Two motor leads leave a robot's cable box through a split grommet in its 2 mm sheet cover, and this part strengthens the cover there against a 150 N tug. With the grommet's centre as datum, its hole is 25 mm across and its flange 31 mm. The cover runs from x = -88 to 50 and y = -31 to 149, and the part may lie flush with its edges. The cover lies on a rubber gasket, 0.8 mm thick when squeezed. Below the cover is an opening from x = -70 to 32 and y = -17 to 125; outside that, the casting can take threads. Each metal cover must be earthed to the casting. The place sees welding spatter, and 400 are needed a year.

The grommet sits over the opening, where the cover alone would flex under a tug. A second sheet on top doubles the edge round the hole to 4 mm and carries the pull to the casting.

I cut it from 2 mm DC01 by laser: 74 × 132 mm, with 3 mm corners and a 25 mm hole for the grommet. It spans x = -24 to 50 and y = -31 to 101, so it overlaps solid casting on two sides of the opening.

Three M4 screws go through both sheets into that casting, at (-16, -24), (41, -23) and (41, 85). Two lie along the short edge beside the grommet, and the third holds the long end down. Their 4.5 mm holes clear the grommet's flange.

The plate is powder-coated against rust, but the screw seats are masked. Bare metal under the heads earths the plate through its screws.

The model, in build123d:

```python
"""Lead plate. The grommet's centre is at x = -46, y = -5 here, and the plate's underside at z = 0."""

import math
from collections import namedtuple
from build123d import *

HERE = Location()
PITCHES = {3: 0.5, 4: 0.7, 5: 0.8, 6: 1, 8: 1.25, 10: 1.5, 12: 1.75}
CLEARANCE = {3: 3.4, 4: 4.5, 5: 5.5, 6: 6.6, 8: 9, 10: 11}
SHEET = 2
GASKET = 0.8
LID = SHEET + GASKET


class Bolts(namedtuple("Bolts", "d length grip places")):
    """A set of screws: each place lies under a head with z toward it, and the thread begins grip below."""

    def moved(self, frame):
        return self._replace(places=[frame * p for p in self.places])

    @property
    def mouths(self):
        return [p * Pos(0, 0, -self.grip) for p in self.places]

    @property
    def depth(self):
        return math.ceil(self.length - self.grip + 1.5 * PITCHES[self.d])


def outline(corners):
    """A face through corners (u, v) or (u, v, radius)."""
    face = Face(Wire.make_polygon([c[:2] for c in corners]))
    for u, v, r in (c for c in corners if len(c) == 3):
        face = face.fillet_2d(r, [face.vertices().sort_by_distance((u, v, 0))[0]])
    return face if face.normal_at().Z > 0 else Face(Wire(outline(corners[::-1]).edges()))


def oblong(u0, u1, v0, v1, r):
    return outline([(u0, v0, r), (u1, v0, r), (u1, v1, r), (u0, v1, r)])


def inset(face, by):
    return Face(face.outer_wire().offset_2d(-by, Kind.INTERSECTION))


def slab(face, z0, z1, draft=0, at=HERE, mode=Mode.ADD):
    """An (x, y) outline drawn from z0 to z1, narrowing by the draft."""
    top = inset(face, abs(z1 - z0) * math.tan(math.radians(draft))) if draft else face
    if draft:
        return loft([at * Pos(0, 0, z0) * face, at * Pos(0, 0, z1) * top], ruled=True, mode=mode)
    return extrude(at * Pos(0, 0, z0) * face, amount=abs(z1 - z0), dir=Plane(at).z_dir * (z1 - z0), mode=mode)


def holes(places, d, depth, above=0):
    with Locations(*[p * Pos(0, 0, (above - depth) / 2) for p in places]):
        Cylinder(d / 2, depth + above, mode=Mode.SUBTRACT)


BOX_TOP = 321
LEAD_PLATE = (-70, 4, -36, 96)
LEAD_PLATE_BOLTS = Bolts(4, 12, LID + SHEET, [Pos(x, y, BOX_TOP + LID + SHEET) for x, y in ((-62, -29), (-5, -28), (-5, 80))])
GROMMET_D = 25
J2_LEAD_EXIT = Pos(-46, -5, BOX_TOP + LID + SHEET) * Rot(0, 0, 180)


def plate(face, thickness, *sets, openings=(), at=HERE):
    """A flat piece from z = 0 up, with clearance holes for the sets of screws that hold it."""
    with BuildPart() as flat:
        slab(face, 0, thickness)
        for bolts in sets:
            holes([Pos(*tuple((at.inverse() * p).position)[:2], thickness) for p in bolts.places], CLEARANCE[bolts.d], thickness)
        for opening in openings:
            slab(opening, 0, thickness, mode=Mode.SUBTRACT)
    return flat.part


def disc(d, at=HERE):
    return Pos(at.position.X, at.position.Y) * Face(Wire.make_circle(d / 2))


result = plate(oblong(*LEAD_PLATE, 3), SHEET, LEAD_PLATE_BOLTS, openings=[disc(GROMMET_D, J2_LEAD_EXIT)])
```
